A small camera has to hang out over a conveyor from a vertical pole, and this part carries it. Take the pole's axis as x = 0 and the middle of the clamp's height as z = 0. The clamp offers a flat vertical face from x = -30 to 25, 20 mm high, with four M4 threads at x = -15 and 19, z = ±5. The camera is a 29 x 29 x 30 mm block, 0.13 kg with its lens, and has two M3 threads side by side, 20 mm apart and 5.5 mm deep. Trainers want to shift it anywhere between 90 and 210 mm from the pole. People lean on the free end, so allow 50 N downward there. Indoor classrooms; 200 platforms a year, one on each.

A flat bar set on edge resists a downward load best, so I mill a 260 × 20 × 6 mm bar of 6061-T6 and anodise it black.

It covers the clamp's face and runs on to x = 230. A slot 3.6 mm wide, from x = 75 to 224, takes both M3 screws, so the camera's centre can stand anywhere from 85 to 214 mm. An M3 × 10 screw passes the 6 mm bar and enters the camera by 4 mm, short of its 5.5 mm.

The weakest section is at the outer pair of 4.5 mm screw holes. With 50 N at the tip the moment is 50 × 211 = 10,550 N·mm, and 10,550 × 10 / 2559 mm⁴ gives 41 MPa, far below yield. Beyond the clamp the tip sinks about 0.8 mm and springs back: 0.5 mm as a solid bar would, and 0.3 mm more because the slot splits it into two strips, 10.2 and 6.2 mm high, that also bend on their own.

CAD program (OpenSCAD, mm):

```openscad
// Boom. Drawn lying flat: x runs out from the pole's axis, y is upward from the middle of the clamp's height (the brief's z), and the face at z = 6 lies on clamp and camera.

$fn = 96;

CLEAR = 4.5;
BOOM_H = 20;
BOOM_T = 6;
BOOM_END = 230;
CLAMP_X = [-30, 25];
BOOM_SCREWS = [for (x = [-15, 19], z = [-5, 5]) [x, z]];
BOOM_SLOT = [75, 224];
BOOM_SLOT_Z = -2;
eps = 0.01;


module oblong(x0, x1, y0, y1, r) {
    offset(r)
        translate([x0 + r, y0 + r])
            square([x1 - x0 - 2 * r, y1 - y0 - 2 * r]);
}


// A slot between the centres a and b.
module slot(a, b, width) {
    hull()
        for (p = [a, b])
            translate(p) circle(d = width);
}


module block(x0, x1, y0, y1, z0, z1, r) {
    translate([0, 0, z0])
        linear_extrude(z1 - z0)
            oblong(x0, x1, y0, y1, r);
}


module holes(points, d, depth) {
    for (p = points)
        translate([p[0], p[1], -eps])
            cylinder(d = d, h = depth + 2 * eps);
}


module boom() {
    difference() {
        block(CLAMP_X[0], BOOM_END, -BOOM_H / 2, BOOM_H / 2, 0, BOOM_T, 1);
        translate([0, 0, -eps])
            linear_extrude(BOOM_T + 2 * eps)
                slot([BOOM_SLOT[0], BOOM_SLOT_Z], [BOOM_SLOT[1], BOOM_SLOT_Z], 3.6);
        holes(BOOM_SCREWS, CLEAR, BOOM_T);
    }
}


boom();
```
